Two of these carry a track's front wheel and link it to a recoil spring behind. Measured from the wheel's axis, each takes a 20 mm axle end that enters from the front and must be kept there when the track is off, and joins a cross plate between x = 148 and 164 mm; the spring's line lies 20.5 mm above the axis, and each cheek passes on up to 10.7 kN. It slides lengthwise, up to 30 mm forward and 36 mm back from where it is drawn, between guide bars 42 mm above and 30 mm below the axis, with 10.2 mm of width to itself, while a roller of 65 mm radius turns directly under its path, centred 147 mm behind and 62 mm below; mud and grease surround it, and 1,200 are needed a year.

The roller's top lies 3 mm above the wheel's axis, so a straight link from axle to spring isn't possible. The cheek is deep at the axle and continues as an arm, 35 mm high, that passes 3 mm over the roller. If the arm alone had to carry the offset of 23.5 mm, it would see 32 MPa of compression and 129 MPa of bending, which S355 bears easily.

I cut it by laser from 9.53 mm plate, leaving 0.7 mm of side play. The front part is 71 mm high, 1 mm less than the gap between the guides. Its slot is 20.3 mm wide and open forward: the track's pull holds the axle against the closed end, and an M6 set screw from below keeps it there when the track is off. The arm runs 8 mm past the cross plate, to give the fillet weld a ledge.

The part in OpenSCAD (millimetres):

```openscad
// Yoke cheek. Slides between the guide bars; its arm passes over the first roller. The track holds the axle in its slot. Drawn about the idler's axis.

$fn = 96;

T10 = 9.53;
T16 = 15.88;
IDLER_X = -432;
IDLER_Z = 165;
ROLLER_Z = 103;
ROLLER_R = 65;
PIN_PLAY = 0.3;
GUIDE_LOW = 135;
GUIDE_HIGH = 207;
AXLE_END_D = 20;
AXLE_SCREW_D = 6;
YOKE_X = -284;
YOKE_PLAY = 1;
CHEEK_LOW = GUIDE_LOW;
CHEEK_HIGH = GUIDE_HIGH - YOKE_PLAY;
ARM_LOW = ROLLER_Z + ROLLER_R + 3;
CHEEK_NOSE = 32;
CHEEK_SLOT = AXLE_END_D + PIN_PLAY;
CORNER_R = 5;
eps = 0.01;

low = CHEEK_LOW - IDLER_Z;
high = CHEEK_HIGH - IDLER_Z;
arm = ARM_LOW - IDLER_Z;
end = YOKE_X + T16 + 8 - IDLER_X;

module round_outer(r) {
    offset(r = r) offset(delta = -r) children();
}

module round_inner(r) {
    offset(r = -r) offset(delta = r) children();
}

module slot() {
    hull()
        for (x = [-2 * CHEEK_NOSE, 0])
            translate([x, 0]) circle(d = CHEEK_SLOT);
}

module face() {
    round_outer(CORNER_R)
        difference() {
            round_inner(CORNER_R)
                polygon([
                    [-CHEEK_NOSE, low], [30, low], [90, arm],
                    [end, arm], [end, high], [-CHEEK_NOSE, high]
                ]);
            slot();
        }
}

module cheek() {
    difference() {
        linear_extrude(height = T10) face();
        // M6 set screw
        translate([0, 0, T10 / 2])
            rotate([90, 0, 0])
                cylinder(d = AXLE_SCREW_D, h = -low + eps);
    }
}

cheek();
```
